Cooling air enters our drone's nose through a scoop on top, and rain comes with it. Below lie the batteries. Stop the water from being blown straight back onto the plugs, but let the air through.

The place for it is a cross-section just behind the scoop. There the ASA cowl's inside is an ellipse, 205 wide and 251 high. Take its lowest point as datum. The scoop's floor ends about 43 mm ahead, 216 mm up. The packs, 128 mm wide together, reach up to 147 mm. A strip 14 mm wide and 1.5 mm thick runs along the crown, against the cowl.

The nose comes off forward with your piece in it, so it must pass over the packs. Ram pressure is at most 270 Pa. Drains are at the bottom of the cowl. One per aircraft, 100 a year.

Air can turn a corner and drops cannot, so a plain wall across the upper part of the section does the job. It hangs from the crown to 171 mm above the datum in the middle, well below the scoop's floor. The air has to dive under it.

The lower edge is an arch of 290 mm radius. It falls by about 18 mm toward the flanks, so most of the water runs outward along it and down the cowl's sides to the drains. In the middle the edge is almost level, and some drops will still fall from it onto the packs. So the packs' wrapping must be sealed at its ends and round the leads, or water can get in and short the cells. Between edge and packs 17 to 24 mm stays free, for the air and for lifting the nose off.

At 270 Pa the wall carries about 3 N, and 1 mm sheet is enough. I take ABS because it bonds well to the ASA cowl round the whole curved edge.

A notch, 15 mm wide, clears the strip at the crown. The piece is flat, so laser cutting finishes it in one step.

The part in CadQuery (millimetres):

```python
"""Splash baffle. Behind the scoop: the air turns down under it, and most of the water runs off its arch to the flanks and the drains.

Drawn lying flat: x runs across the cowl, y up and z aft. y = 0 lies 7.7 below the datum, the lowest point of the cowl's inside.
"""

import functools
import math
import cadquery as cq

POD_NOSE, POD_TAIL, POD_NOSE_Z, POD_TAIL_Z, POD_BOTTOM, POD_TOP = -374, 777, 123, 146, 6, 276
POD_HALF = 110
POD_RUNS = {"top": (414, 437, 2.6), "bottom": (250, 477, 2.9), "side": (340, 447, 2.6)}  # length of the nose's ellipse, length and power of the tail's curve
POD_INSET = 1.2
SEAM_STRIP_W = 14  # width of the strip along the crown
BAFFLE_X, BAFFLE_Z, BAFFLE_ARCH, BAFFLE_T = -146, 179, 290, 1
SCOOP_WALL = 1.5


def shifted(points, by):
    """A line of points, moved to its right."""
    out = []
    for k, (x, z) in enumerate(points):
        (xa, za), (xb, zb) = points[max(k - 1, 0)], points[min(k + 1, len(points) - 1)]
        step = math.hypot(xb - xa, zb - za)
        out.append((x + by * (zb - za) / step, z - by * (xb - xa) / step))
    return out


@functools.cache
def pod_line(name, inset):
    """The pod's back, belly or flank: an elliptic nose, a straight, and a pointed tail."""
    nose, tail, power = POD_RUNS[name]
    front, full, rear = {"top": (POD_NOSE_Z, POD_TOP, POD_TAIL_Z), "bottom": (POD_NOSE_Z, POD_BOTTOM, POD_TAIL_Z), "side": (0, POD_HALF, 0)}[name]
    turns = [k * math.pi / 600 for k in range(301)]
    points = [(POD_NOSE + nose * (1 - math.cos(t)), front + (full - front) * math.sin(t)) for t in turns]
    points += [(POD_TAIL - tail * (1 - k / 300), full + (rear - full) * (k / 300) ** power) for k in range(301)]
    return shifted(points, -inset if name == "bottom" else inset)


def pod_at(x, inset=0.0):
    """Middle height, half height and half width of the pod's elliptic section."""
    def line_at(name):
        line = pod_line(name, inset)
        (xa, va), (xb, vb) = next(pair for pair in zip(line, line[1:]) if pair[1][0] >= x)
        return va + (vb - va) * (x - xa) / (xb - xa)

    top, bottom = line_at("top"), line_at("bottom")
    return (top + bottom) / 2, (top - bottom) / 2, line_at("side")


middle, high, wide = pod_at(BAFFLE_X, POD_INSET)

result = (
    cq.Workplane("XY")
    .moveTo(0, middle)
    .ellipse(wide, high)
    .extrude(BAFFLE_T)
    .moveTo(0, BAFFLE_Z - BAFFLE_ARCH)
    .circle(BAFFLE_ARCH)
    .cutBlind(BAFFLE_T)
    .moveTo(0, middle + high)
    .rect(SEAM_STRIP_W + 1, 2 * (SCOOP_WALL + 1))
    .cutBlind(BAFFLE_T)
)
```
